- Four of these hold a machine's sheet-metal base down on its stand, one near each corner; 1200 a year.
- Datum: lower edge of the end face of a stand bar; z up. The end face is 50 mm wide and 25 high, with an M6 thread at its centre, 18 deep.
- The base stands on the bar, its side wall flush with the bar's end from z 25 up. An M5 screw enters the wall at z 37, directly above the M6, and finds a nut inside.
- The base's weight rests on the bar. This part must stop it from lifting or sliding.
- Worst case: a 150 N push at the hopper's rim, 710 mm above the joint, tips a base 270 mm wide. One side lifts with 150 · 710 / 270 = 394 N, and one tab may take it all.
- Wiped down, sometimes splashed.

The base and the bar's end are flush, so a flat plate across the joint can hold them together without any bend. I laser-cut it from 5 mm 6061 sheet, tumble it to take off the edges and anodise it.

It measures 40 x 48 mm. That keeps it 5 mm inside the bar's end on each side, and it covers the bar's full 25 mm height and 23 mm of the base's wall.

The lower hole is 6.6 mm for the M6 screw and the upper 5.5 mm for the M5, 24.5 mm apart. Their play allows about half a millimetre of error between base and stand, which a folded sheet needs.

Strength isn't critical. Across the larger hole 394 N pulls on (40 - 6.6) · 5 = 167 mm², or 2.4 MPa. The corners are rounded to 3 mm, so they don't catch a cloth.

The model, in OpenSCAD:

```openscad
// Base tab, drawn lying flat: y is the brief's z, from the same lower edge,
// and the face that meets the bar and the wall lies on z = 0.
// BASE_Z (the bar's top) and TAB_SCREW_Z (the M5 screw) are heights above the floor.

$fn = 96;

BAR_W = 50;
BAR_T = 25;
BASE_Z = 768;
TAB_T = 5;
TAB_H = 48;
TAB_SCREW_Z = 780;
eps = 0.01;

module rounded_rectangle(width, height, r) {
    offset(r = r)
        translate([-width / 2 + r, r])
            square([width - 2 * r, height - 2 * r]);
}

module base_tab() {
    difference() {
        linear_extrude(height = TAB_T)
            rounded_rectangle(BAR_W - 10, TAB_H, 3);
        translate([0, BAR_T / 2, -eps])
            cylinder(r = 3.3, h = TAB_T + 2 * eps);
        translate([0, BAR_T + TAB_SCREW_Z - BASE_Z, -eps])
            cylinder(r = 2.75, h = TAB_T + 2 * eps);
    }
}

base_tab();
```
